When a lift runs to its lower end, its shelf comes down on this block. Datum: the base plate's top face, on the axis of a vertical 6.35 mm rod that stands in the base.

- The shelf's foot must stop 11.5 mm above the base. The foot is 50.8 mm wide along y and reaches from 5 mm in front of the rod's axis to 5.5 mm behind it. It has an 8 mm slot round the rod.
- The base has M3 threads at y ±20 on the rod's centre line; nothing fixed there may touch the shelf.
- The block must be fitted with the rod already standing.
- The lift seeks this stop at 10 mm/s with 180 N; a fault could press with 540 N.
- The base ends 6 mm in front of the rod's axis and is 63.5 mm wide.
- Make 300 a year.

The block slides down over the rod, so the rod locates it: a 6.6 mm hole leaves about 0.1 mm all round. The two screws then only hold it down and keep it from turning. Their holes are slots 11 mm long that need no accuracy along y; across, their 3.4 mm width leaves 0.2 mm on each side of the screw.

Only the middle 26 mm rises to the full 11.5 mm. The feet are 5.5 mm high, so a 0.5 mm washer and a 2 mm hexagon head end at 8 mm, 3.5 mm below the shelf.

Contact lies at both sides of the shelf's slot, about 146 mm². Even 540 N presses with less than 4 MPa, so 6061-T6 is ample. The block is 9 × 61 mm, milled from flat bar in two set-ups, tumbled and anodised. It is solid and does not cushion a fast arrival.

The part in CadQuery (millimetres):

```python
"""Stop block."""

import cadquery as cq

LOW = (True, True, False)
CLEAR = {3: 3.4, 4: 4.5, 5: 5.5, 6: 6.6}
MOUTH = 0.3  # countersink at the top of the rod's hole
EDGE = 0.3  # broken edges
STOP_W, STOP_L, STOP_H, STOP_TOP_L, STOP_FOOT = 9, 61, 11.5, 26, 5.5
STOP_SLOT_Y = 21.5
STOP_SLOT_L = 11
STOP_HOLE = 6.6


stop = (
    cq.Workplane("XY")
    .box(STOP_W, STOP_L, STOP_FOOT, centered=LOW)
    .union(cq.Workplane("XY").box(STOP_W, STOP_TOP_L, STOP_H, centered=LOW))
    .faces("<Z or >Z")
    .edges()
    .chamfer(EDGE)
)
stop = stop.cut(
    cq.Workplane("XY")
    .pushPoints([(0, -STOP_SLOT_Y), (0, STOP_SLOT_Y)])
    .slot2D(STOP_SLOT_L, CLEAR[3], 90)
    .extrude(STOP_FOOT)
)
stop = (
    stop.faces(">Z")
    .workplane(origin=(0, 0, STOP_H))
    .cskHole(STOP_HOLE, STOP_HOLE + 2 * MOUTH, 90)
)

result = stop
```
